Each of the drone's two landing skids is a plain tube, 16 mm outside and open at both ends. We need something on each end that touches the ground first, grips wet rock and concrete, and keeps mud out of the tube.

The ground is 12 mm below the tube's axis. The nearest fitting on the skid has a radius of 10.6 mm and must stay clear of the ground. At a 3 g landing of the 7.2 kg aircraft each end takes 53 N. The part must stay on when the skid slides, and come off by hand when worn. Sun, rain and cold. 80,000 a year.

EPDM rubber suits sun, rain and cold, and its stretch can do the fastening. The cap is compression moulded round a core and stripped off it.

Its bore is 15 mm for a 16 mm tube, so it grips by 1 mm over a length of 17 mm. The bore's mouth is opened to 16 mm to start it on the tube.

A wet slide sets the grip. In rubber of about 5 MPa, 1 mm of stretch presses the cap on the tube with about 100 N; with the 53 N of the landing and a friction of 0.25 on the wet tube, that holds 38 N, while wet concrete at 0.5 drags with 27 N. A bore of 15.6 mm would press with only about 37 N and hold 22 N, so the cap would slide off. Wetted, the cap takes about 25 N to push on or pull off, which a hand can do.

The outside is moulded 24 mm across and swells by 0.3 mm all round on the tube. That puts the tube's axis within 0.3 mm of the 12 mm asked for and holds the neighbouring fitting 1.7 mm off flat ground. Under the tube that leaves 4.3 mm of rubber to take the 53 N.

The end is closed, 4 mm thick, and rounded so that it rides over edges. Toward the tube the cap tapers to a thin rim, so that it does not catch and peel when the skid slides backward.

CAD program (FreeCAD, mm):

```python
"""Skid cap."""

import FreeCAD as App
import Part
from FreeCAD import Vector

FOOT_D = 24
SKID_D = 16
CAP_BORE = 15  # stretched over the skid, it holds through a wet slide


def profile(corners):
    """The half section (radius, z) of a round piece."""
    points = [Vector(x, 0, z) for x, z in corners]
    return Part.Face(Part.makePolygon(points + points[:1]))


def rim(shape, radius, z):
    """The circular edges of a radius at height z."""
    return [e for e in shape.Edges
            if isinstance(e.Curve, Part.Circle)
            and abs(e.Curve.Radius - radius) < 1e-4
            and abs(e.Curve.Center.z - z) < 1e-4]


r = FOOT_D / 2
cap = profile([(0, 4), (r, 4), (r, -12), (9.3, -18), (SKID_D / 2, -18), (CAP_BORE / 2, -17), (CAP_BORE / 2, 0),
               (0, 0)]).revolve(Vector(0, 0, 0), Vector(0, 0, 1), 360)
cap = cap.makeFillet(3.5, rim(cap, r, 4))
cap = cap.makeFillet(3, rim(cap, r, -12))

result = cap
Part.show(result)
```
